A child's powered thigh changes length by a bar that is fixed to the knee and slides in a link at the hip. Datum: the knee axis.

- Knee bracket: a seat from 47 to 72 above the axis, between lips 18.1 apart, with two 6.4 holes at 53.5 and 66.
- Hip link: a channel 18.2 x 20.2 (the 20.2 across the robot) that ends 138 below the hip axis. A spring pin of 4 mm with 5 mm travel enters from one side, 104 below the hip axis; a fixed 4 mm dog enters opposite it.
- Hip to knee: 210 to 350 in steps of 10. The bar must not slide out.
- At the shortest setting its end lies inside a guard of 47.6 radius round the hip axis.
- Loads: 38 N m at the knee; 100 N sideways at the sole, up to 380 below the knee.
- Make 120 a year.

The channel sets the section, 18 x 20 mm. Extruded 7075 bar varies by about 0.3 mm, too much for lips 18.1 apart, so I saw it from 20 x 25 mm bar and mill all four sides, to 18 and 20 mm +0/-0.05 over the anodising. The length follows from the guard: the end lies 255 above the knee, which at the shortest setting is 45 past the hip, and its corners pass at 45.9 mm.

Fifteen index holes, 4.1 mm wide and 5.5 deep, lie along one side at 10 mm pitch. The opposite side has a closed slot, 2.5 mm deep, in which the dog runs; its end keeps the bar in at full length.

Both lie at mid-depth, where side bending is lowest. Under the side load the weakest place is the upper of two M6 threads for the bracket: 100 N x 446 mm on 800 mm³ makes 56 MPa. At the link's end it is 49 MPa. The knee's 38 N m bends the bar fore and aft as well: on 1040 mm³ it adds 37 MPa at the thread, and on 886 mm³ it adds 43 MPa at an index hole by the link's end. With both loads each place sees about 92 MPa, a fifth of the yield of 7075-T6. Hard anodising resists wear in the channel.

The part in CadQuery (millimetres):

```python
"""Thigh bar."""

import cadquery as cq

DRILL_CONE = 0.3  # the height of a drill's point, as a share of its diameter
THIGH_RANGE = (210, 350)
LENGTH_STEP = 10
LUG_FROM = 47
LUG_SCREWS = (53.5, 66)
LUG_THREAD = 6
BAR_W = 18
THIGH_T = 20
INDEX_AT = 104
INDEX_D = 4
INDEX_TRAVEL = 5
KEEPER_SLOT = 4.2
KEEPER_DEPTH = 2.5
THIGH_BAR_TOP = 255


def index_hole():
    """A blind hole from the bar's +x face, with the drill's point."""
    d = INDEX_D + 0.1
    bottom = BAR_W / 2 - (INDEX_TRAVEL + 0.5)
    tip = bottom - DRILL_CONE * d  # the drill's point
    return (
        cq.Workplane("XY")
        .polyline([(BAR_W / 2, 0), (BAR_W / 2, d / 2), (bottom, d / 2), (tip, 0.1), (tip, 0)])
        .close()
        .revolve(360, (0, 0), (1, 0))
    )


def keeper_slot(lengths):
    """It lies opposite the index holes."""
    return (
        cq.Workplane("YZ", origin=(-BAR_W / 2, 0, sum(lengths) / 2 - INDEX_AT))
        .slot2D(lengths[1] - lengths[0] + KEEPER_SLOT, KEEPER_SLOT, 90)
        .extrude(KEEPER_DEPTH)
    )


def make_thigh_bar():
    """The origin is the knee's axis."""
    lug_holes = (
        cq.Workplane("XZ")
        .pushPoints([(0, z) for z in LUG_SCREWS])
        .circle(LUG_THREAD / 2)
        .extrude(THIGH_T / 2, both=True)
    )
    bar = (
        cq.Workplane("XY", origin=(0, 0, LUG_FROM))
        .box(BAR_W, THIGH_T, THIGH_BAR_TOP - LUG_FROM, centered=(True, True, False))
        .cut(keeper_slot(THIGH_RANGE))
        .cut(lug_holes)
    )
    hole = index_hole()
    for n in range(THIGH_RANGE[0], THIGH_RANGE[1] + 1, LENGTH_STEP):
        bar = bar.cut(hole.translate((0, 0, n - INDEX_AT)))
    return bar


result = make_thigh_bar()
```
